A mower speaks to its owner through a small waterproof loudspeaker in the side of its chassis. This part covers the loudspeaker and holds it on its seal.

Datum: the loudspeaker's axis and the flat face of the boss under its gasket, 28.4 mm across, z outward.

- Loudspeaker: 28 mm across, rim 1.1 mm thick and 2 mm wide. Its gasket must be squeezed to 1 mm, which puts the rim's outer face at z = 2.1. Only the rim may be touched.
- Fixing points: two holes for 2.9 mm tapping screws, 24 mm to each side of the axis, in bosses ending at z = 0.
- Openings: at least a quarter of the 24 mm cone's area, none wider than 3 mm.
- Outdoors in sun, rain and hose water.
- 20,000 a year.

The gasket seals only if the rim is held at a fixed height, so the cover's lugs seat hard on the two screw bosses and an internal step stops at z = 2.1. Inside that step the face lies 1 mm further out, clear of the cone.

I mould it in ASA, which stands sunlight without paint. The body is 36 mm across with a 1.8 mm face, and a raised rim protects the face from knocks. Two lugs, 2.5 mm thick, reach out to the screws.

Eight slots of 5.4 x 2.4 mm, eight of 3.4 x 2 mm and a 2.4 mm centre hole open about 146 mm². The cone has 452 mm², so 32 % is open. All openings run straight through, so the tool needs no slides.

The part in CadQuery (millimetres):

```python
"""Grille. The boss face, z = 0 in the brief, lies at z = 107 here."""

import math
import cadquery as cq

DRAFT = math.tan(math.radians(0.6))
THREADS = {2.9: (6.2, 2.45, 3.3, 5.5, 2.4), 3.5: (7.4, 2.95, 3.9, 6.6, 2.9), 4.2: (9, 3.55, 4.6, 8, 3.5)}
LUG = 2.5  # thickness of a lug under a screw's head
GASKET_SQUEEZED = 1
GRILLE_D = 36
GRILLE_SEAT = 107
GRILLE_SCREW = 24
SPEAKER_D = 28
SPEAKER_RIM = 1.1

SPEAKER_SEAT = GRILLE_SEAT + GASKET_SQUEEZED

r, face = GRILLE_D / 2, SPEAKER_SEAT + SPEAKER_RIM + 1

body = (
    cq.Workplane("XZ")
    .polyline([
        (r, GRILLE_SEAT),
        (r - 0.2, face + 3),
        (r - 2.4, face + 3),
        (r - 3.6, face + 1.8),
        (0, face + 1.8),
        (0, face),
        (SPEAKER_D / 2 - 2, face),
        (SPEAKER_D / 2 - 1.9, face - 1),
        (SPEAKER_D / 2 + 0.3, face - 1),
        (SPEAKER_D / 2 + 0.4, GRILLE_SEAT),
    ])
    .close()
    .revolve(360, (0, 0, 0), (0, 1, 0))
)

lug = (
    cq.Workplane("XY", origin=(GRILLE_SCREW - 2, 0, GRILLE_SEAT))
    .placeSketch(cq.Sketch().rect(12, 9).vertices().fillet(3.5))
    .extrude(LUG, taper=math.degrees(math.atan(2 * DRAFT)))
)

grille = (
    body.union(lug)
    .union(lug.mirror("YZ"))
    .copyWorkplane(cq.Workplane("XY", origin=(0, 0, face + 3)))
    .polarArray(9.8, 0, 360, 8)
    .slot2D(5.4, 2.4, 90)
    .cutBlind(-8)
    .polarArray(5.2, 0, 360, 8)
    .slot2D(3.4, 2)
    .cutBlind(-8)
    .pushPoints([(0, 0)])
    .circle(1.2)
    .cutBlind(-8)
    .pushPoints([(-GRILLE_SCREW, 0), (GRILLE_SCREW, 0)])
    .circle(THREADS[2.9][2] / 2)
    .cutBlind(-8)
)

result = grille
```
